Sparks from the cutting field must not reach the drive inside a gantry's end. Between two hoods there is an opening that faces the field, and this part closes it; each machine has two such ends, so 120 a year.

Take x from the opening's middle, heights from the floor, and y = 0 at the field-side face of the hoods, positive away from the field. The hoods end at x ±196. The carriage plate's edge lies at y 2, from 645 to 669, with M5 threads at x ±155, height 657. Above, a cover wall hangs with its face at y 18 and its lower edge at 822; the step between the two planes must be closed as well. With +x toward the machine's rear, this wall is cut away from x −118 to 183, where the beam passes. Over that gap lie the beam's bellows at 846, then the riser's top plate at 828 (x −88 to 38), then the beam at 856, whose back is at x 135. Behind it the gap is open up to the bellows' rear edge at 1070. The cover's end walls, at x ±195, also begin only at y 18, and the hoods beside them reach up to 735 in front and 712 behind. The bed's skirt passes at y −10 and can be unscrewed.

It must come off without removing the cover. It carries only itself, at up to 18.5 m/s².

The shield weighs about 1.3 kg, so braking loads it with only 24 N, and 2 mm DC01 is enough. Two mm also fills the space in front of the carriage edge exactly, which brings its face flush with the hoods.

It is a single folded sheet. The wall is 390 long, leaving 1 to each hood, and runs from 640, just below the carriage plate, up to 820. There it turns back by 17, to 1 short of the cover's wall and 2 below its edge. That small flange closes the step along the top wherever the cover's wall hangs, and also stiffens the free upper edge.

The flange alone would leave the step open at its ends, 16 wide and 83 high in front, 106 high behind. Both ends of the wall are therefore turned back by 17 too, from 710, just below the top of the lower hood, to 3 short of the flange. Where the cover's wall is cut away, 8 to 36 would stay open above the flange, right in front of the drive's motor. There the flange's rear edge turns up again, to 840 from x −118 to −90, to 826 from there to x 40, and to 853 from there to x 183. That is 2 to 6 below what lies above, so that the shield can still be drawn out toward the field. Where the bends end, notches of up to 5 by 5 remain.

One way in is still open. Behind the beam, from x 135 to 183, it reaches from 853 up to the bellows at 1070, also in front of the motor. The shield cannot reach up there and still come off, so the beam's designer is asked for a 2 mm plate screwed to each end of the beam, from x 100 to 190 and from 855 to 1066, notched round the rack guard. Until that plate is fitted, sparks can reach the motor there.

The two gantry ends need a left and a right shield, 60 a year of each, which the same blank gives when folded the other way. The program builds the left one, as seen from the machine's front.

Two M5 screws through 5.5 holes hold it at the foot. The bed's skirt passes 10 away, so their heads must be low, and it comes off first to reach them. Since nothing hooks into the cover above, the shield then comes away with its two screws. Laser cut, four bends, powder coated. A die with a 10 mm opening bends even the lowest part of the upstand, which is 8 high from the flange's underside.

The part in build123d (millimetres):

```python
"""Riser shield. Closes a gantry end toward the field; y = 0 is its outer face.
This is the left one, seen from the machine's front; the right one is the same blank folded the other way."""

import math
from itertools import product as combinations
from build123d import *

UP = (0, 0, 1)
REAR = (1, 0, 0)
FAR = (0, 1, 0)
CUT = Mode.SUBTRACT


def both(size, middle=0):
    return (middle - size, middle + size)


def grid(xs, ys, zs):
    return list(combinations(*(v if isinstance(v, (list, tuple)) else [v] for v in (xs, ys, zs))))


CLEAR = {3: 3.4, 4: 4.5, 5: 5.5, 6: 6.6, 8: 9, 10: 11, 12: 13.5}
SKIN = 2
CARRIAGE_Y = (1132, 1343)
COVER_X = (70, 460)
COVER_Y = (1148, CARRIAGE_Y[1] + SKIN)
COVER_Z = (640, 1140)
LOW_Y = (CARRIAGE_Y[0] - SKIN, COVER_Y[1])
COVER_SCREW_Z, COVER_SCREWS = 657, {"front": (-30, 55), "tall": (110, 420), "rear": (478, 535)}
SHIELD_TOP = 820
END_LOW = 710  # the turned-back ends begin just below the top of the lower hood
UPSTAND = [((-118, -90), 840), ((-90, 40), 826), ((40, 183), 853)]  # below the bellows, the riser's top plate and the beam
RELIEF = 2 * SKIN + 1  # depth of the notches where bends end


def block(x, y, z, mode=Mode.ADD):
    with Locations((min(x), min(y), min(z))):
        Box(abs(x[1] - x[0]), abs(y[1] - y[0]), abs(z[1] - z[0]), align=(Align.MIN,) * 3, mode=mode)


def rods(d, points, way, length, mode=Mode.ADD):
    with Locations(*[Plane(origin=p, z_dir=way).location for p in points]):
        Cylinder(d / 2, length, align=(Align.CENTER, Align.CENTER, Align.MIN), mode=mode)


def holes(d, points, way, depth):
    rods(d, points, way, depth, CUT)


def section_plane(axis, at):
    """The plane across an axis; its sketch takes the two other coordinates in their order."""
    return {"x": Plane.YZ.offset(at), "y": Plane.XZ.offset(-at), "z": Plane.XY.offset(at)}[axis]


def sketch(plane, corners):
    """An outline through corners (u, v), or (u, v, radius) where they are rounded."""
    with BuildSketch(plane) as outline:
        Polygon(*[c[:2] for c in corners], align=None)
        for corner in corners:
            if len(corner) == 3:
                fillet(outline.vertices().sort_by_distance(corner[:2])[0], corner[2])
    return outline.sketch


def prism(axis, span, corners, mode=Mode.ADD):
    way = {"x": REAR, "y": FAR, "z": UP}[axis]
    extrude(sketch(section_plane(axis, min(span)), corners), abs(span[1] - span[0]), dir=way, mode=mode)


def fold(axis, span, line, t=SKIN, radius=None):
    """Sheet bent about an axis. The line is its face on the outside of the first bend."""
    points = [Vector(p) for p in line]
    runs = [(b - a).normalized() for a, b in zip(points, points[1:])]
    turns = [math.copysign(1, a.cross(b).Z) for a, b in zip(runs, runs[1:])]
    normals = [Vector(-run.Y, run.X) * turns[0] for run in runs]
    mitres = [normals[0], *((a + b) / (1 + a.dot(b)) for a, b in zip(normals, normals[1:])), normals[-1]]
    faces = []
    for depth in (0, t):
        radii = [[], *([(radius or t) + (t - depth if turn == turns[0] else depth)] for turn in turns), []]
        faces.append([(p.X + m.X * depth, p.Y + m.Y * depth, *r) for p, m, r in zip(points, mitres, radii)])
    prism(axis, span, faces[0] + faces[1][::-1])


middle = sum(COVER_X) / 2
half, reach = COVER_X[1] - middle, COVER_Y[0] - LOW_Y[0] - 1
with BuildPart() as p:
    fold("x", both(half), [(0, COVER_Z[0]), (0, SHIELD_TOP), (reach, SHIELD_TOP)])
    # The flange's rear edge turns up where the cover's wall is cut away
    block((UPSTAND[0][0][0] - SKIN, UPSTAND[-1][0][1] + SKIN), (reach - RELIEF, reach + 1), both(RELIEF, SHIELD_TOP), CUT)
    for span, top in UPSTAND:
        fold("x", span, [(reach - RELIEF, SHIELD_TOP - SKIN), (reach, SHIELD_TOP - SKIN), (reach, top)])
    # The wall's ends turn back to close the step
    for end in both(half):
        block(both(RELIEF, end), (-1, RELIEF), (END_LOW - SKIN, SHIELD_TOP + 1), CUT)
    fold("z", (END_LOW, SHIELD_TOP - RELIEF), [(-half, reach), (-half, 0), (half, 0), (half, reach)])
    holes(CLEAR[5], grid([x - middle for x in COVER_SCREWS["tall"]], 0, COVER_SCREW_Z), FAR, SKIN)

result = p.part
```
